A robot's main power is cut by pulling a plug upward. This bracket holds the plug's socket and the main fuse on the inner face of a side rail. One a year.

Datum: the rail's inner face and lower edge, at the plug's centreline; x forward, in mm.

- The rail has a window from 6 to 64 high, reaching 49 each way, and 4.5 holes at x ±57, 32 high.
- Socket: axis 13 from the rail, hung under a surface 40 high. Flange 36 x 14, M3 screws 28 apart. The plug, 15.6 x 8.2, enters from above.
- Fuse holder: at x -38, 29 from the rail. Body 24 x 9, flange 44 x 12, M3 screws 36 apart.
- A 3.6 lead rises past at x 38, about 22 from the rail.
- Pushing the plug in loads the socket with 100 N downward.
- Both are screwed on from one side only.

The rail is open behind the socket, so a plain angle on two screws 114 mm apart would twist when the plug is pushed in. A leg 24 mm wide therefore runs down from the middle of the folded flange and bears on the strip of rail below the window.

The push makes 100 x 13 = 1300 N mm. Between the screws and the leg's foot there are 28.5 mm, so the leg presses with 46 N. Where it leaves the flange that bends it to about 110 MPa, within what 5052-H32 stands.

It is 1.5 mm sheet, laser-cut with one fold. The shelf is 39 mm wide at the fuse, 23 mm at the socket and 15 mm at the front, where the lead rises past.

The plug's cut-out has 0.6 mm of play and guides it in. Four 4.2 mm holes take self-clinching M3 nuts, so nobody has to hold a nut.

The model, in FreeCAD:

```python
"""Link shelf. Hangs on the right rail's inner face, y = 0; z = 0 is the shelf's underside, 40 above the rail's lower edge.
Values named _Z count from the floor, 12 below that edge, and those named _Y from the robot's middle."""

import math

import FreeCAD as App
import Part
from FreeCAD import Vector

M4_CLEAR = 4.5
M3_CLINCH = 4.2
SHEET, BEND_R = 1.5, 1.5  # thickness, inner bend radius
RAIL_Y = 117
RAIL_T = 8
RAIL_IN_Y = RAIL_Y - RAIL_T
RAIL_POST_X = 57
POST_SCREW_Z = 44
CORNER_R = 2
OPENING_Y = 96
XT60 = dict(length=15.6, width=8.2)  # XT60 connector
CUT_OUT_PLAY = 0.4
SHELF_L, SHELF_Z, SHELF_FOOT_Z = 128, 52, 37
SHELF_EDGE = ((SHELF_L / 2, 15), (28, 15), (20, 23), (-8, 23), (-14, 39), (-SHELF_L / 2, 39))  # x, width
SHELF_LEG_W, SHELF_LEG_Z = 24, 13  # a leg bears on the rail under its window when the link is pushed in
LINK_SCREWS = 28
LINK_PLAY = 0.6
FUSE_X = -38
FUSE_Y = -80
FUSE_BODY = (24, 9)
FUSE_SCREWS = 36
SIDES = (-1, 1)  # rear, front
LINK_HOLES = [(i * LINK_SCREWS / 2, -OPENING_Y) for i in SIDES]
FUSE_HOLES = [(FUSE_X + i * FUSE_SCREWS / 2, FUSE_Y) for i in SIDES]


def rounded_outline(corners):
    """A face through corners (x, y, z, radius); radius 0 leaves the corner sharp."""
    points = [Vector(*corner[:3]) for corner in corners]
    bends = []  # start, middle, end
    for i, point in enumerate(points):
        radius = corners[i][3]
        if not radius:
            bends.append((point, point, point))
            continue
        back = (points[i - 1] - point).normalize()
        ahead = (points[(i + 1) % len(points)] - point).normalize()
        half_angle = back.getAngle(ahead) / 2
        setback = radius / math.tan(half_angle)
        middle = point + (back + ahead).normalize() * (radius / math.sin(half_angle) - radius)
        bends.append((point + back * setback, middle, point + ahead * setback))
    edges = []
    for i, (start, middle, end) in enumerate(bends):
        edges.append(Part.LineSegment(bends[i - 1][2], start).toShape())
        if corners[i][3]:
            edges.append(Part.Arc(start, middle, end).toShape())
    return Part.Face(Part.Wire(edges))


def cut_out(x, y, length, width):
    """A rectangular opening through the shelf, centred on x, y."""
    return Part.makeBox(length, width, SHEET, Vector(x - length / 2, y - width / 2, 0))


half, root = SHELF_L / 2, SHEET + BEND_R + 1
foot = SHELF_FOOT_Z - SHELF_Z
flange = rounded_outline([
    (-half, root, SHEET, 0),
    (-half, 0, SHEET, BEND_R + SHEET),
    (-half, 0, foot, 0),
    (-half, SHEET, foot, 0),
    (-half, SHEET, 0, BEND_R),
    (-half, root, 0, 0),
]).extrude(Vector(SHELF_L, 0, 0))

leg_bottom, leg_top = SHELF_LEG_Z - SHELF_Z, POST_SCREW_Z - SHELF_Z
leg = rounded_outline([
    (-SHELF_LEG_W / 2, 0, leg_bottom, CORNER_R),
    (SHELF_LEG_W / 2, 0, leg_bottom, CORNER_R),
    (SHELF_LEG_W / 2, 0, leg_top, CORNER_R),
    (-SHELF_LEG_W / 2, 0, leg_top, CORNER_R),
]).extrude(Vector(0, SHEET, 0))

plate = rounded_outline(
    [(-half, root, 0, 0), (half, root, 0, 0)] + [(x, y, 0, CORNER_R) for x, y in SHELF_EDGE]
).extrude(Vector(0, 0, SHEET))

cuts = [
    cut_out(0, RAIL_IN_Y - OPENING_Y, XT60["length"] + LINK_PLAY, XT60["width"] + LINK_PLAY),
    cut_out(FUSE_X, RAIL_IN_Y + FUSE_Y, FUSE_BODY[0] + CUT_OUT_PLAY, FUSE_BODY[1] + CUT_OUT_PLAY),
]
for x, y in LINK_HOLES + FUSE_HOLES:
    cuts.append(Part.makeCylinder(M3_CLINCH / 2, SHEET, Vector(x, RAIL_IN_Y + y, 0)))
for i in SIDES:
    cuts.append(Part.makeCylinder(M4_CLEAR / 2, SHEET, Vector(i * RAIL_POST_X, 0, POST_SCREW_Z - SHELF_Z), Vector(0, 1, 0)))

shelf = flange.multiFuse([leg, plate]).removeSplitter()
result = shelf.cut(cuts)
Part.show(result)
```
